A three-stage gearbox drives the brush roller of a robot vacuum, and its open side needs a lid that keeps grease in and hair out and steadies the free ends of two 2 mm steel pins, one loaded with up to 36 N. Positions are rearward and up from the roller's axis, heights outward from the inner face of the case's end plate: the case's rim is at 10.8 mm, the pins, ISO 2338 of 2 × 12 mm, stand at −9.8, 23.1 and −3.7, 12.1 and end at 12.7, the gear on the first ends at 10.6 and the one on the second at 7.7, and the output gear's 4.8 mm stub at 0, 0 ends at 12.5. Three 2.2 mm screws enter the case at −32.2, 36.1, at 3.6, 23.1 and at −13.4, −1.2, a neighbouring wall stands at 16.5, and 120,000 lids are needed a year. The case's rim follows a band laid round circles of 12.9 mm radius at −18.1, 32.6, where the motor's pinion ends at 10.5, of 11.1 mm at each pin and of 10.9 mm at 0, 0.

The lid is half of each pin's support, so it must be stiff: PA6 with 30% glass, injection moulded, with an edge gate.

A plate of 1.8 mm covers the gears. The pins end just above it, so two blind caps, 4.4 mm across, rise to 14.2 mm. They keep the grease in and stay 2.3 mm from the neighbouring wall. Their holes end at 13.3 mm, because the pins' length may be 0.5 mm over. Such a pin ends at 13.2 mm, and a hole only 0.1 mm deeper than the nominal pin needs, to 12.8 mm, would let it hold the lid 0.4 mm off the case.

The pin holes are 2.12 mm, loose enough for the lid to drop on. On the second pin, which carries the most, a post reaches inward by 2.9 mm. It lengthens the guide to 4.8 mm, so even the full load presses with only 36 / (2 × 4.8) = 3.8 MPa, and it ends 0.2 mm above the gear to limit its float.

The first gear has the same 0.2 mm under the plate, where a shallow ring gives room for its gate scar. The output stub runs in a 5.05 mm hole. The screws pass through round lugs at the edge, clear of the gears.

The part in build123d (millimetres):

```python
"""Roller gear lid."""

import math
from build123d import *

DRAFT = 1.0
RIB_DRAFT = 0.6
BIG, SMALL = 2.9, 2.2  # thread-forming screws
CLEAR = {BIG: 3.3, SMALL: 2.6}
ROLLER_WHEEL, ROLLER_PINION = (0.6, 28, -0.3), (0.6, 14, 0.3)
GEAR_PIN = 2.0
GATE_SINK, GATE_RING = 0.5, 1.8  # depth of the dish or flat that takes a gate's scar, and the dish's width
ROLLER_GATE_R = 3.2
PIN_GUIDE = GEAR_PIN + 0.12
PIN_L, ROLLER_PIN_Z = 12.0, 0.7
PIN_OVER = 0.5  # a pin may be so much over its length
ROLLER_CHAIN = (107.0, 119.0, 131.0)
ROLLER_STEP = 2.9
CASE_T = 2.0
CASE_ROOM = 8.8
CASE_LID = 1.8
CASE_TOP, CASE_END_R = CASE_T + CASE_ROOM, 11.0


def polar(r, angle, centre=(0, 0)):
    return centre[0] + r * math.cos(math.radians(angle)), centre[1] + r * math.sin(math.radians(angle))


def bearing_to(a, b):
    return math.degrees(math.atan2(b[1] - a[1], b[0] - a[0]))


def figure(*corners, r=0):
    """A closed outline through corners (x, y) or (x, y, radius); r rounds those that name no radius."""
    with BuildSketch() as sketch:
        with BuildLine():
            Polyline(*[c[:2] for c in corners], close=True)
        make_face()
        for c in corners:
            if radius := c[2] if len(c) > 2 else r:
                fillet(sketch.vertices().sort_by_distance(c[:2])[0], radius)
    return sketch.face()


def span(middle, width):
    return middle - width / 2, middle + width / 2


def disc(r, at=(0, 0)):
    return Pos(*at) * Face(Wire.make_circle(r))


def hull(*circles, grow=0):
    """The outline of a band laid round circles ((x, y), r)."""
    circles, used = [(c, r + grow) for c, r in circles], []
    for angle in range(360):
        x, y = polar(1, angle)
        outer = max(circles, key=lambda c: c[0][0] * x + c[0][1] * y + c[1])
        used += [outer] * (outer not in used[-1:])
    used = used[:-1] if used[0] == used[-1] else used
    leave = [bearing_to(a, b) - math.degrees(math.acos((ra - rb) / math.dist(a, b))) for (a, ra), (b, rb) in zip(used, used[1:] + used[:1])]
    edges = []
    for k, (centre, r) in enumerate(used):
        start, sweep, (after, r_after) = leave[k - 1], (leave[k] - leave[k - 1]) % 360, used[(k + 1) % len(used)]
        edges.append(Edge.make_three_point_arc(*[polar(r, start + f * sweep, centre) for f in (0, 0.5, 1)]))
        edges.append(Edge.make_line(polar(r, leave[k], centre), polar(r_after, leave[k], after)))
    return Face(Wire(edges))


def drafted(sketch, start, end, draft=DRAFT, on=Plane.XY):
    """The sketch extruded from start to end above the plane, narrowing by the draft on the way."""
    body = Solid.extrude(Pos(0, 0, start) * sketch.face(), (0, 0, end - start))
    if draft:
        sides = [f for f in body.faces() if abs(f.normal_at().Z) < 0.01]
        body = body.draft(sides, Plane((0, 0, start), z_dir=(0, 0, end - start)), draft)
    return on.location * body


def revolved(*profile, at=(0, 0), on=Plane.XY):
    """A profile of (r, z) or (r, z, radius) turned about the plane's normal; its seam lies toward the plane's +y."""
    return on.location * Pos(*at) * Solid.revolve(Plane.YZ * figure(*profile), 360, Axis.Z)


def pad(*args, **words):
    add(drafted(*args, **words))


def cut(*bodies):
    add(list(bodies), mode=Mode.SUBTRACT)


def bores(places, d, start, end, draft=0, on=Plane.XY):
    return [drafted(disc(d / 2, at), start, end, draft, on) for at in places]


def holes(*args, **words):
    cut(*bores(*args, **words))


def posts(places, d, foot, top, on=Plane.XY):
    """Round posts, d across at the top and wider toward the foot."""
    add(bores(places, d, top, foot, -RIB_DRAFT, on))


def centres(pinion, wheel):
    return pinion[0] * (pinion[1] + wheel[1]) / 2


ROLLER_STAGES = [(ROLLER_PINION, ROLLER_WHEEL)] * 3
ROLLER_SHAFTS = [(0, 0)]
for link in ROLLER_CHAIN:
    ROLLER_SHAFTS = [polar(centres(*ROLLER_STAGES[0]), link, ROLLER_SHAFTS[0]), *ROLLER_SHAFTS]


def gate_dish(r, face, depth, at=(0, 0)):
    """A shallow ring in a face, in which a pin gate's scar lies or runs."""
    inner, outer = span(r, GATE_RING)
    return revolved((inner, face), (outer, face), (outer - 0.2, face + depth), (inner + 0.2, face + depth), at=at)


def roller_case_plan(grow=0):
    return hull((ROLLER_SHAFTS[0], 13.0), (ROLLER_SHAFTS[1], 11.2), (ROLLER_SHAFTS[2], 11.2), ((0, 0), CASE_END_R), grow=grow)


CASE_LID_SCREWS = [polar(14.6, ROLLER_CHAIN[-1] + 35, ROLLER_SHAFTS[0]), polar(13.4, 0, ROLLER_SHAFTS[1]), polar(13.4, 185)]

with BuildPart() as part:
    pad(roller_case_plan(-0.1), CASE_TOP, CASE_TOP + CASE_LID)
    add([drafted(disc(2.6, at), CASE_TOP, CASE_TOP + CASE_LID) for at in CASE_LID_SCREWS])
    posts([ROLLER_SHAFTS[2]], 4.4, CASE_TOP + 0.5, CASE_TOP - ROLLER_STEP)
    posts(ROLLER_SHAFTS[1:3], 4.4, CASE_TOP + 0.5, ROLLER_PIN_Z + PIN_L + PIN_OVER + 1)
    cut(gate_dish(ROLLER_GATE_R + 0.1, CASE_TOP, GATE_SINK, ROLLER_SHAFTS[1]))
    holes([(0, 0)], 5.05, CASE_TOP, CASE_TOP + CASE_LID)
    holes(ROLLER_SHAFTS[1:3], PIN_GUIDE, 0, ROLLER_PIN_Z + PIN_L + PIN_OVER + 0.1)
    holes(CASE_LID_SCREWS, CLEAR[SMALL], CASE_TOP, CASE_TOP + CASE_LID)

result = part.part
```
